Inside a robot's turret one motor driver needs a place on the right-hand side. Origin: the turret's axis, on top of its floor; x forward, y right, z up, with left and right as seen from in front.

The driver weighs 110 g and measures 86 x 45 x 21 mm. It stands on its long edge with its middle at x = 19, z = 26.5. Its flat back, which sheds its heat, faces outward at y = 71 and has M3 threads 78 mm apart along x. The floor offers M4 threads at (-28, 38) and (28, 38), but ends between y = 42.5 and 52. A motor bracket fills the space from x = 63 forward, and the turret motor's mount reaches out to y = 23. The outer cover, inside face at y = 83, is pushed on from the right after wiring.

The turret starts and stops briskly all day, indoors. One per robot, 300 a year.

The driver has to hang beyond the floor's edge, so an angle does the job: a foot screwed to the floor and a wall for the driver's back. I cut it from 2 mm 5052 and fold it once. Aluminium also spreads the driver's heat over the whole wall.

The wall's inner face is at y = 71, and it stands 50 mm high, just above the driver. With a 2 mm inside radius the bend ends at z = 4, exactly where the driver's lower edge begins, so the back lies flat all over. Two 3.4 mm holes, 78 mm apart, take its screws from outside. Their heads have 10 mm of space before the cover.

The foot runs inward to y = 32, clear of the motor's mount, with two 4.5 mm holes. The piece ends at x = 62, 1 mm short of the motor bracket. Standing still, the driver loads the foot with only about 0.11 x 9.81 x 0.022 = 0.02 N m. The free corners are rounded to 3 mm for the hands that wire it.

The part in FreeCAD (millimetres):

```python
"""Driver carrier. Heights here count from 56 mm below the floor's top, so the foot stands on z = 56."""

import math
import FreeCAD as App
import Part
from FreeCAD import Vector

CLEAR = {2: 2.2, 2.5: 2.7, 3: 3.4, 4: 4.5, 5: 5.5, 6: 6.6}
FLOOR_Z = 46
FLOOR_T = 10
FLOOR_TOP = FLOOR_Z + FLOOR_T
Y, Z = Vector(0, 1, 0), Vector(0, 0, 1)
CARRIER_T, CARRIER_EDGE, CARRIER_R, CARRIER_SCREWS = 2, 32, 3, [(-28, 38), (28, 38)]
DRIVER_WALL, DRIVER_WALL_SPAN, DRIVER_WALL_TOP = 71, (-34, 62), 106
DRIVER_PITCH = 78
SIDE_DRIVER = (19, 82.5)
SIDE_DRIVER_SCREWS = [(SIDE_DRIVER[0] + s * DRIVER_PITCH / 2, SIDE_DRIVER[1]) for s in (-1, 1)]


def drilled(shape, points, way, d, depth):
    return shape.cut([Part.makeCylinder(d / 2, depth, point, way) for point in points])


def carrier(wall, span, top):
    """An angle that stands on the floor at the right, with its wall's inner face at y = wall."""
    back = wall + CARRIER_T
    inner, outer = CARRIER_T, 2 * CARRIER_T
    cy, cz = back - outer, FLOOR_TOP + outer

    def at(y, z):
        return Vector(span[0], y, z)

    def bend(radius):
        reach = radius * math.sqrt(0.5)
        return Part.Arc(at(cy, cz - radius), at(cy + reach, cz - reach), at(cy + radius, cz)).toShape()

    def line(a, b):
        return Part.LineSegment(a, b).toShape()

    section = Part.Wire([
        line(at(CARRIER_EDGE, FLOOR_TOP), at(cy, FLOOR_TOP)),
        bend(outer),
        line(at(back, cz), at(back, top)),
        line(at(back, top), at(wall, top)),
        line(at(wall, top), at(wall, cz)),
        bend(inner),
        line(at(cy, FLOOR_TOP + CARRIER_T), at(CARRIER_EDGE, FLOOR_TOP + CARRIER_T)),
        line(at(CARRIER_EDGE, FLOOR_TOP + CARRIER_T), at(CARRIER_EDGE, FLOOR_TOP)),
    ])
    angle = Part.Face(section).extrude(Vector(span[1] - span[0], 0, 0))
    corners = [
        e for e in angle.Edges
        if abs(e.Length - CARRIER_T) < 1e-4
        and (abs(e.CenterOfMass.y - CARRIER_EDGE) < 1e-4 or abs(e.CenterOfMass.z - top) < 1e-4)
    ]
    angle = angle.makeFillet(CARRIER_R, corners)
    return drilled(angle, [Vector(x, y, FLOOR_TOP) for x, y in CARRIER_SCREWS], Z, CLEAR[4], CARRIER_T)


angle = carrier(DRIVER_WALL, DRIVER_WALL_SPAN, DRIVER_WALL_TOP)
angle = drilled(angle, [Vector(x, DRIVER_WALL, z) for x, z in SIDE_DRIVER_SCREWS], Y, CLEAR[3], CARRIER_T)

result = angle
Part.show(result)
```
